A spraying drone carries 20 litres of pesticide in a container that is lifted out by hand for refilling. Measure from its vertical centreline and the deck's top. It drops through a bay 252 mm wide and 188 mm deep with cut corners, and rests on four pads at (±148, ±45), 3 mm high. Above the deck, neighbours stand 99 mm behind and 101 mm in front, and folded arms with their hose clips pass 193 mm to each side at 36 to 76 mm up. Below, a 42 mm stub on the centreline ends 309 mm down and takes a welded, threaded outlet. On the left, a filler tilted outward by 35° has its axis at 160 mm, 208 mm up; a threaded ring with a 104 mm bore is welded on there. Four feet, 40 by 26 mm, are welded under the floor at (±89, ±54). Under the bay, a level sensor stands 94 mm behind the centreline, 71 to 241 mm down. Full climb makes the liquid weigh 1.7 times as much, 334 N. 20,000 are needed a year.

A hollow vessel that resists pesticide, in one piece and at this number, points to blow-moulded HDPE. Two injection-moulded halves would put a long weld under liquid.

The bay limits the lower part to 248 by 184 mm, so much of the liquid has to sit above the deck. There the tank widens to 368 mm. Its shoulders rest on the pads and carry the 334 N, about 84 N each. I estimate 21.7 litres to the filler's mouth, to be checked by filling.

Only 2 mm is free on each side of the bay, and a full tank bulges. Front and back therefore have channels 7 mm deep, and these wide panels bulge inside them up to 34 mm below the deck's top. Above that the channels run out, and the narrower sides have none, so a full tank has to be tried in its bay.

The wall is 2.4 mm, with edges rounded by 10 mm so that it thins less there. The sides lean 1.2° from the parting plane. A hollow handle, about 28 mm thick, is blown in one with the body. Over a flat roof only 23 mm would be free under it, and fingers in pesticide gloves need about 40 mm. The roof therefore has a valley 17 mm deep under the handle, with 104 mm of flat floor for the hand. It runs right across from front to back and widens from the parting plane, so that both halves of the mould draw off. Where it runs out at front and back, its edges are still drawn sharp and the wall would thin; they too need the 10 mm before the mould is made. It costs about a third of a litre, and the air to the right of it escapes through the hollow handle. The filler comes out of the mould closed, and a 96 mm opening is cut in it.

CAD program (CadQuery, mm):

```python
"""Tank. z counts up from the ground under the drone, and the deck's top is at z = 534; x points right and y forward."""

import math
import cadquery as cq

TANK_WALL, TANK_EDGE, TANK_DRAFT, TANK_BLEND = 2.4, 10, 1.2, 2
TANK_W, TANK_D, TANK_BOTTOM, TANK_CORNER = 248, 184, 236, 27
BULB_W, BULB_D, BULB_BOTTOM, BULB_TOP = 368, 188, 536, 706
HANDLE_R, HANDLE_Z = 13, 744
GRIP_X, GRIP_W, GRIP_FLOOR = 17, 112, 689  # a valley in the roof, 40 under the handle, for fingers in gloves
FILLER_TOP = (-160, 0, 742)
FILLER_TILT = 35
FILLER_D = 112
FILLER_MOUTH = -5
NECK_D = 104
NECK_FROM = -22
OUTLET_D = 42
OUTLET_TAPPED = 10
OUTLET_Z = 215
SUMP_Z = 230
STUB_Z = OUTLET_Z + OUTLET_TAPPED
CHANNEL_W, CHANNEL_FLANK, CHANNEL_DEPTH, CHANNEL_TOP = 80, 25, 7, 500  # the panels of a full tank bulge inside these channels
FILLER_GASKET = (109.6, 96)
UP = cq.Vector(0, 0, 1)


def lean(height, angle=TANK_DRAFT):
    return abs(height) * math.tan(math.radians(angle))


def both_sides(right):
    return right + [(-x, *rest) for x, *rest in reversed(right) if x]


def oblong(w, h, r=0, x=0, y=0):
    return [(x + i * w / 2, y + j * h / 2, r) for i, j in ((1, -1), (1, 1), (-1, 1), (-1, -1))]


def outline(corners, inset=0, on="XY", z=0):
    """A closed wire from corners (x, y, radius), anticlockwise, drawn in by inset."""
    points, turns = [cq.Vector(c[0], c[1], 0) for c in corners], []
    for k, (p, c) in enumerate(zip(points, corners)):
        a, b = (p - points[k - 1]).normalized(), (points[(k + 1) % len(points)] - p).normalized()
        bend = math.atan2(a.cross(b).z, a.dot(b))
        inward, half = UP.cross(a + b).normalized(), abs(bend) / 2
        p = p + inward * (inset / math.cos(half))
        r = max(c[2] - math.copysign(1, bend) * inset, 0.5) if len(c) > 2 and c[2] else 0
        reach = r * math.tan(half)
        turns.append((p - a * reach, p + inward * math.copysign(r / math.cos(half) - r, bend), p + b * reach, r))
    first = turns[0][0]
    sketch = cq.Workplane(on).workplane(offset=z).moveTo(first.x, first.y)
    for k, (start, middle, end, r) in enumerate(turns):
        if k:
            sketch = sketch.lineTo(start.x, start.y)
        if r:
            sketch = sketch.threePointArc(middle, end)
    return sketch.close()


def tiers(corners, rows, on="XY"):
    """A loft through one outline at rows of (height, inset)."""
    return cq.Workplane(obj=cq.Solid.makeLoft([outline(corners, inset, on, z).val() for z, inset in rows], True))


def slab(corners, start, end, on="XY"):
    return outline(corners, on=on, z=start).extrude(end - start)


def turned(profile, on=cq.Plane.XY()):
    """A revolve of (radius, height[, corner radius]) about the normal of a plane."""
    return outline(profile, on=cq.Plane(on.origin, on.xDir, -on.yDir)).revolve(360, (0, 0, 0), (0, 1, 0))


FILLER = cq.Plane(cq.Location(FILLER_TOP, (0, -FILLER_TILT, 0)))


def tank_block(width, depth, bottom, front, roof):
    """The flat-sided kernel of one part of the tank, an edge radius inside its skin. It leans away from the parting, y = 0."""
    x, y, z = width / 2 - TANK_EDGE, depth / 2 - TANK_EDGE, bottom + TANK_EDGE
    flank = x - lean(y - TANK_CORNER)
    plan = both_sides([(x - TANK_CORNER, -y), (flank, TANK_CORNER - y), (x, 0), (flank, y - TANK_CORNER), (x - TANK_CORNER, y)])
    side = both_sides([(0, z), (y + 1, z + lean(y + 1)), *roof])
    block = slab(plan, bottom, HANDLE_Z).intersect(slab(side, -width, width, "YZ"))
    if front:
        block = block.intersect(slab(both_sides(front), -depth, depth, "XZ"))
    return block


def rounded(kernel, radius):
    """The kernel grown by a radius on all sides."""
    shells = kernel.solids().val().shell([], radius).Shells()
    return cq.Workplane(obj=cq.Solid.makeSolid(max(shells, key=lambda s: s.Area())))


def creases(body):
    """The edges at which two faces meet at an angle."""
    shape, found = body.val(), []
    for edge in shape.Edges():
        middle = edge.positionAt(0.5)
        normals = [face.normalAt(middle) for face in edge.ancestors(shape, "Face").Faces()]
        if math.degrees(normals[0].getAngle(normals[-1])) > 8:
            found.append(edge)
    return found


def tank_body(wall=0.0, past=0.0):
    """The tank's skin, or with a wall the room inside it; its outlet runs on by past."""
    top, y = BULB_TOP - TANK_EDGE, BULB_D / 2 - TANK_EDGE + 1
    lower = tank_block(TANK_W, TANK_D, TANK_BOTTOM, None, [(y, BULB_BOTTOM + 40)])
    bulb = tank_block(
        BULB_W, BULB_D, BULB_BOTTOM,
        [(159, BULB_BOTTOM), (180, 604), (180, 661), (138, 710)],
        [(y, top - 24), (y - 23, top - lean(y - 23)), (0, top)],
    )
    bar = slab(oblong(197, 2, 0, 13.5, HANDLE_Z - 1), -1.5, 1.5, "XZ")
    post = slab([(140, 688), (165, 678), (113, HANDLE_Z), (88, HANDLE_Z - 2)], -1.4, 1.4, "XZ")
    neck, outlet = FILLER_D / 2 - wall, OUTLET_D / 2 - wall

    body = rounded(lower, TANK_EDGE - wall).union(rounded(bulb, TANK_EDGE - wall))
    body = body.newObject(creases(body)).fillet(wall + TANK_BLEND)
    body = body.union(rounded(post, HANDLE_R + 1 - wall))
    body = body.newObject(creases(body)).fillet(wall + 0.9)
    body = body.union(rounded(bar, HANDLE_R - wall))

    body = body.union(turned([
        (0, -110), (neck, -110), (neck, NECK_FROM - 4 - 0.4 * wall), (NECK_D / 2 - wall, NECK_FROM - 0.4 * wall),
        (NECK_D / 2 - wall, FILLER_MOUTH - wall), (0, FILLER_MOUTH - wall),
    ], FILLER))
    seams = [e for e in creases(body) if e.positionAt(0.5).x < 0 and e.geomType() != "CIRCLE"]
    body = body.newObject(seams).fillet(wall + TANK_BLEND)

    body = body.union(turned([
        (0, STUB_Z - past), (outlet, STUB_Z - past), (outlet, SUMP_Z + wall, wall + 1.5), (OUTLET_D / 2 + 8, SUMP_Z + 0.6 + wall),
        (66, TANK_BOTTOM + 4 + wall), (0, TANK_BOTTOM + 4 + wall),
    ]))

    floor = TANK_D / 2 - CHANNEL_DEPTH - wall
    channel = oblong(CHANNEL_W, CHANNEL_TOP, TANK_EDGE, y=CHANNEL_TOP / 2)
    for face in (cq.Plane((0, 0, 0), (1, 0, 0), (0, -1, 0)), cq.Plane((0, 0, 0), (-1, 0, 0), (0, 1, 0))):
        body = body.cut(tiers(channel, [(floor, 0), (floor + 1.1 * CHANNEL_DEPTH, -1.1 * CHANNEL_FLANK)], face))

    half, rim = GRIP_W / 2, BULB_TOP + 0.5
    edge = half + rim - GRIP_FLOOR
    valley = both_sides([(half, GRIP_FLOOR, TANK_EDGE), (edge, rim, TANK_EDGE), (edge + 5, rim), (edge + 5, rim + 2)])
    # it widens from the parting, and stays clear of the filler and the handle's post
    return body.cut(tiers([(GRIP_X + x, *rest) for x, *rest in valley], [(d, -wall - lean(d)) for d in (-BULB_D, 0, BULB_D)], "XZ"))


mouth = cq.Workplane(FILLER).workplane(offset=FILLER_MOUTH + 1).circle(FILLER_GASKET[1] / 2).extrude(-(TANK_WALL + 2))
tank = tank_body().cut(tank_body(TANK_WALL, 1)).cut(mouth)

result = tank
```
